The round 20 mm beam of a model ripper ends against the inner faces of two square-sided steel shank holders, but should look as if it ran through them. This part shows the beam's end on each holder's outer face. The holder is 20 mm wide there, with its upright edges rounded by 2.5 mm; the beam's centre is 10 mm above its lower edge and midway across. A retaining clip for the shank's pin reaches down to 11 mm above the beam's centre and must stay free. No load, but plenty of scraping in soil. We use 100 a year.

It has to survive scraping and be painted with the beam, so it is a steel disc welded on rather than a glued trim piece. S235 matches the holder. I turn it from bar, 19 mm across: close enough to the 20 mm beam for the eye, while staying 0.5 mm inside the holder's sides and lower edge and 1.5 mm below the clip. The holder's rounded edges leave up to 1 mm open behind the disc's left and right rims, which the weld closes. It stands 2 mm proud, and the last 0.8 mm is chamfered down to 17.4 mm so that soil and stones slide over the rim.

CAD program (OpenSCAD, mm):

```openscad
// Beam cap.

$fn = 96;

BEAM_D = 20;


// Revolves corners (diameter, z) about Z.
module turned(profile) {
    rotate_extrude()
        polygon([for (c = profile) [c[0] / 2, c[1]]]);
}


turned([[0, 0], [BEAM_D - 1, 0], [BEAM_D - 1, 1.2], [BEAM_D - 2.6, 2], [0, 2]]);
```
